Please design the plate that carries the 96 magnet rods of our bead processor. Each rod is 4 mm thick and 55 mm long, and 49 mm of it must stand out below. They form 8 x 12 at 9 mm pitch and enter closed sleeves, where they have only 0.25 mm a side at the floor.

Datum is the middle of the array, y to the back. A hanger rests on top, with holes for M3 screws at (-27, 36), (27, 36) and (0, -18); the screws reach 6 mm below it. It also has 3 mm dowel holes at (9, 36) and (0, -9), 5 mm deep.

At the lowest point the plate dips between two rows of screw heads at x = ±41.7, and a grid lies 3.7 mm below it. A stalled lift gives 140 N, in the worst case all on one rod. Users wipe the head with detergent or alcohol. 400 a year.

Ninety-six rods at an exact pitch call for one block with all its holes drilled in one clamping. I mill it from 6061-T6 and anodise it black.

The plate is 79 x 116 x 7 mm, which leaves 2.2 mm to the screw heads on each side. The rods are glued into 4.1 mm holes, 6 mm deep. The last 1 mm stays closed, so wiping liquid cannot reach the glue from above. An ordinary drill would break through it, as its 118° point is 1.2 mm high, so a flat-bottomed 4.1 mm drill takes these holes to their depth. If one rod took the full 140 N, the glue would see 140 / (3.14 x 4 x 6) = 1.9 MPa.

The holes alone cannot keep the rods straight. Play of 0.1 mm over 6 mm would let a tip wander 0.8 mm, and the sleeves allow 0.25. A jig therefore holds the tips while the glue sets.

The M3 threads and the 2.98 mm dowel holes all lie midway between four rods, with 2.8 mm of metal to the nearest. The dowels are pressed in and return a changed head to its place.

The part in build123d (millimetres):

```python
"""Head plate."""

from build123d import *

PITCH = 9
STATION_R = 187
DOWEL_TIGHT = 2.98
HEAD_PLATE = (79, 116, 7)
ROD = (4, 55)
ROD_SEAT = 6
HANGER_Y = 223
HEAD_SCREWS = [(-27, 0), (27, 0), (0, -54)]
HEAD_DOWELS = [(9, 0), (0, -45)]  # they put a changed head back in its place
HIGH = (Align.CENTER, Align.CENTER, Align.MAX)
UP = (0, 0, 1)
DOWN = (0, 0, -1)


def facing(x, y, z, way=UP):
    """A place whose z axis points this way."""
    return Plane((x, y, z), z_dir=way).location


def grid(dx, dy, nx=2, ny=2):
    return [((i - (nx - 1) / 2) * dx, (j - (ny - 1) / 2) * dy) for i in range(nx) for j in range(ny)]


def bores(places, d, depth=400, sink=0):
    """Holes, to be subtracted; each goes down from its place. sink: the diameter of a countersink."""
    with BuildPart(mode=Mode.PRIVATE) as p:
        Cylinder(d / 2, depth, align=HIGH)
        if sink:
            Cone(d / 2, sink / 2, (sink - d) / 2, align=HIGH)
    return [(place if isinstance(place, Location) else Pos(*place)) * p.part for place in places]


WELLS = grid(PITCH, PITCH, 8, 12)

with BuildPart() as p:
    with BuildSketch():
        RectangleRounded(*HEAD_PLATE[:2], 3)
    extrude(amount=HEAD_PLATE[2])
    add(bores([facing(x, y, 0, DOWN) for x, y in WELLS], ROD[0] + 0.1, ROD_SEAT), mode=Mode.SUBTRACT)  # pitch 9; a jig holds the rods' tips while the glue sets
    for spots, d in ((HEAD_SCREWS, 3), (HEAD_DOWELS, DOWEL_TIGHT)):
        add(bores([(x, HANGER_Y + y - STATION_R, HEAD_PLATE[2]) for x, y in spots], d), mode=Mode.SUBTRACT)

result = p.part
```
